A catalogue timing pulley must sit 9 mm in front of a motor shaft's shoulder, so that the belt runs in line. Fill that distance.

The shaft is 35 h6. Its shoulder steps up to 40 mm, with R0.8 in the corner and a 0.8 mm chamfer on the rim. A key 10 mm wide begins 6 mm from the shoulder, and its top is 20.5 mm from the axis. The pulley's hub is 58 mm across. All this turns at 2000 rpm inside a fixed opening of 66 mm. End thrust is 800 N, and the warm pulley is pressed home against your part. Dust and some spray get in. 5,000 a year.

Length is the size that matters, so this is a plain ring, turned from S235 tube, parted off and faced to 9 mm, then broached and blackened.

The bore is 35.1 mm and slides on by hand. Chamfers of 0.8 mm at both its ends clear the shaft's corner radius, so the ring seats flat whichever way it is fitted. The key reaches 3 mm into the ring, so a keyway 10.2 mm wide runs right through, 20.8 mm from the axis. With the outside at 48 mm, at least 2.6 mm of wall remains behind it, and 9 mm is free to the fixed opening.

The shoulder touches the ring only between about 36.7 and 38.4 mm diameter, some 90 mm² without the keyway. Thrust makes 9 MPa there. Pressing is the harder case: S235 would yield at about 21 kN, so the press must stop as soon as the pulley seats.

The part in build123d (millimetres):

```python
"""Pulley spacer."""

from build123d import *

SHAFT_D = 35
SHAFT_STEP_Z = 5
SHAFT_STEP_R = 0.8
KEY_W = 10
PULLEY_Z = 14
HUB_KEYWAY = 20.8  # from the axis
SPACER_D, SPACER_BORE, SPACER_KEYWAY = 48, SHAFT_D + 0.1, KEY_W + 0.2  # between the shaft's shoulder and the pulley: it sets the belt's line
SPACER_LONG = PULLEY_Z - SHAFT_STEP_Z


def outline(points, plane=Plane.XY):
    """A closed outline; a third number rounds that corner."""
    with BuildSketch(plane) as sketch:
        Polygon(*[p[:2] for p in points], align=None)
        for x, y, radius in (p for p in points if len(p) > 2):
            fillet(sketch.vertices().sort_by_distance((x, y))[0], radius)
    return sketch.sketch


def half_section(points):
    """Radius and height of a round piece, to be revolved about z."""
    return outline(points, Plane.XZ)


bore, rim = SPACER_BORE / 2, SPACER_D / 2
with BuildPart() as spacer:
    revolve(half_section([(bore, SHAFT_STEP_R), (bore + SHAFT_STEP_R, 0), (rim - 0.5, 0), (rim, 0.5), (rim, SPACER_LONG - 0.5), (rim - 0.5, SPACER_LONG),
                          (bore + SHAFT_STEP_R, SPACER_LONG), (bore, SPACER_LONG - SHAFT_STEP_R)]), Axis.Z)
    Box(HUB_KEYWAY, SPACER_KEYWAY, SPACER_LONG, align=(Align.MIN, Align.CENTER, Align.MIN), mode=Mode.SUBTRACT)

result = spacer.part
```
